We need the pressure wall between the middle and the nose of a pool vehicle made for 10 m depth (0.1 MPa outside). Measure from the middle cap's shoulder. The nose cap's shoulder lies 366 mm ahead, and 0.5 mm of that must stay free. From each shoulder a spigot, 154.7 mm across and 24 mm long, reaches into your part. It has two O-rings of 3.53 mm cord on a 149.4 mm groove floor; the grooves start 5 and 13 mm from the shoulder and are 4.8 mm wide. The smaller shoulder is 172 mm across.

Inside, a 152 mm ring sits 24 to 29 mm from the middle shoulder, and a 149.6 mm bulkhead must pass the whole length. A camera looks down through the wall at 54 mm. Water pushes the nose cap against your part with 1.9 kN. One a year.

A camera has to see through the wall, so I use 6 inch cast acrylic tube, 165.1 mm outside and 152.4 mm inside. It is sawn to 365.5 mm, which leaves the 0.5 mm free.

As cast, the bore varies from 150.1 to 154.7 mm. The bulkhead still passes, but O-rings can't seal on that. Both ends are bored to 155 mm, which cleans up any tube and leaves 2.8 mm for the 3.53 mm cord, a squeeze of 21%. The bore is 30 mm deep, so the 152 mm ring also fits where the cast bore is tight.

A mouth of about 15 degrees opens to 157.2 mm, wider than the rings' 156.5 mm, and ends 4 mm in, before the first groove.

The bored ends keep 5.05 mm of wall. The end load on their faces is 1,900 N / 2,000 mm², about 1 MPa.

The part in build123d (millimetres):

```python
"""Bow tube."""

from build123d import *

TUBE_OD, TUBE_ID = 165.1, 152.4  # 6 inch cast acrylic tube, 1/4 inch wall; as cast, its bore is 150.1 to 154.7
LAND_D, LAND_L, LAND_MOUTH = 155, 30, (1.1, 4)  # both ends are bored for the seals, behind a 15 degree mouth
BOW_Y = -508
RIB_T = 10
HULL_FLOAT = 0.5
LEAD_L = 3
SEAT_Y = 124
SHOULDER_T = 8
BOW_TUBE_L = -BOW_Y - RIB_T - SHOULDER_T - SEAT_Y - HULL_FLOAT


def outline(points, plane=Plane.XZ):
    """A closed polygon as a sketch; on Plane.XZ the points are (radius, height) of a turned piece."""
    with BuildSketch(plane) as sketch:
        with BuildLine():
            Polyline(*points, close=True)
        make_face()
    return sketch.sketch


TUBE_END = [(LAND_D / 2 + LAND_MOUTH[0], 0), (LAND_D / 2, LAND_MOUTH[1]), (LAND_D / 2, LAND_L), (TUBE_ID / 2, LAND_L + LEAD_L)]
length = BOW_TUBE_L

half = [(TUBE_OD / 2, 0), *TUBE_END]
with BuildPart() as tube:
    revolve(outline(half + [(r, length - z) for r, z in half[::-1]]), Axis.Z)

result = tube.part
```
